- Carries one wheel of a skid-steered rover and turns it from a bevel gear.
- Datum: z = 0 at the inner end.
- Bevel gear: 8 mm bore with a flat 3 mm from the centre. It seats up to z = 9.6 and is held by an M3 end screw.
- Two bearings of 8 mm bore, centred at z = 12.7 and 59.9. An 8 x 10 shim outside the second one ends at z = 63.
- Wheel rim: 17 mm hexagon socket, 12 deep, from z = 77.3 to 89.3. A 4 mm web follows, then a washer and an M8 lock nut. The wheel's middle is at z = 89.3.
- Load: 110 N upward at the wheel in a jolt, with 26 N sideways at the tyre's 85 mm radius. Torque 5 N m at peak.
- Sand and damp. Four a year.

Bending peaks at the outer bearing: 110 N x 29.4 mm plus 26 N x 85 mm is 5.4 N m. On 8 mm that makes 108 MPa, and the peak torque adds 50 MPa of shear. The steel can take this easily, but the journals also meet grit and shocks, so the axle is 420 stainless, hardened, tempered and ground where the bearings run.

It is turned from 17 mm hexagon bar. The wheel's hexagon is then the bar itself, in one piece with the shaft, with no cross pin to shear or work loose. The nut draws the rim against it.

A 10.5 mm neck between journal and hexagon makes the shoulder for the shim. The inner end has a milled flat, 9.6 mm long, that drives the gear, and an M3 thread for its screw. The outer end runs on 17 mm past the hexagon for web, washer and nut.

CAD program (FreeCAD, mm):

```python
"""Axle."""

import math

import FreeCAD as App
import Part
from FreeCAD import Vector

TRACK = 485
HEX_AF, HEX_L = 17, 14  # the 17 mm wheel hexagon of 1/8 model trucks
AXLE_D = 8
AXLE_NECK = 10.5
AXLE_END = 17
TUBE = 16
PLATE = 3
PITCH = {3: 0.5, 4: 0.7, 5: 0.8, 6: 1, 8: 1.25, 10: 1.5}
PLAY = 0.1
WHEEL_BEARING = (8, 16, 5, 18, 1.1)
LEG_X = 177
INNER_X = LEG_X - TUBE / 2 - PLATE
MOTOR_OFFSET = 22
MOTOR_X = INNER_X - MOTOR_OFFSET
SLEEVE_L = 50
SLEEVE_LIP = 1.5
SLEEVE_X = INNER_X - SLEEVE_LIP
AXLE_SHIM = 0.5  # one at each bearing, picked to set backlash and end float
CROWN_NOSE = 9
AXLE_FLAT = 3
END_THREAD = 8.5
CROWN_X, AXLE_NECK_X = [x + side * (WHEEL_BEARING[4] + PLAY + AXLE_SHIM) for x, side in ((SLEEVE_X, -1), (SLEEVE_X + SLEEVE_L, 1))]
AXLE_X = MOTOR_X + CROWN_NOSE + 0.2  # short of the bevel wheel's nose, so that the end screw draws the wheel against the end of the flat
AXLE_L = TRACK / 2 + AXLE_END - AXLE_X


def blind_hole(d, depth, core=None, beyond=0):
    """Drilled holes with the drill's point; under a reamer or tap a smaller core goes on beyond them."""
    core = core or d
    hole = Part.makeCylinder(d / 2, depth)
    drill = Part.makeCylinder(core / 2, depth + beyond)
    point = Part.makeCone(core / 2, 0, 0.3 * core, Vector(0, 0, depth + beyond))
    return hole.multiFuse([drill, point]).removeSplitter()


def blind_thread(m, depth):
    """Tapped holes, drilled two pitches deeper."""
    return blind_hole(m, depth, m - PITCH[m], 2 * PITCH[m])


def turned(*corners):
    """A profile of (radius, z) corners, revolved about z."""
    points = [Vector(x, 0, z) for x, z in corners]
    profile = Part.Face(Part.makePolygon(points + points[:1]))
    return profile.revolve(Vector(0, 0, 0), Vector(0, 0, 1), 360)


def hexagon(af, ends):
    radius = af / 2 / math.cos(math.radians(30))
    points = [Vector(radius * math.cos(math.radians(a)), radius * math.sin(math.radians(a)), ends[0]) for a in range(0, 360, 60)]
    flats = Part.Face(Part.makePolygon(points + points[:1]))
    return flats.extrude(Vector(0, 0, ends[1] - ends[0]))


AXLE_STEPS = [x - AXLE_X for x in (CROWN_X, AXLE_NECK_X, TRACK / 2 - HEX_L, TRACK / 2)]  # where flat, journal, neck and hexagon end

r, (flat, journal, neck, face) = AXLE_D / 2, AXLE_STEPS
axle = turned((0, 0), (r - 0.5, 0), (r, 0.5), (r, journal), (AXLE_NECK / 2, journal), (AXLE_NECK / 2, neck), (r, neck), (r, AXLE_L - 0.9), (r - 0.9, AXLE_L), (0, AXLE_L))
axle = axle.fuse(hexagon(HEX_AF, (neck, face))).removeSplitter()
axle = axle.cut(Part.makeBox(AXLE_D, AXLE_D - AXLE_FLAT, flat, Vector(-AXLE_D / 2, AXLE_FLAT, 0)))
axle = axle.cut(blind_thread(3, END_THREAD))

result = axle.removeSplitter()
Part.show(result)
```
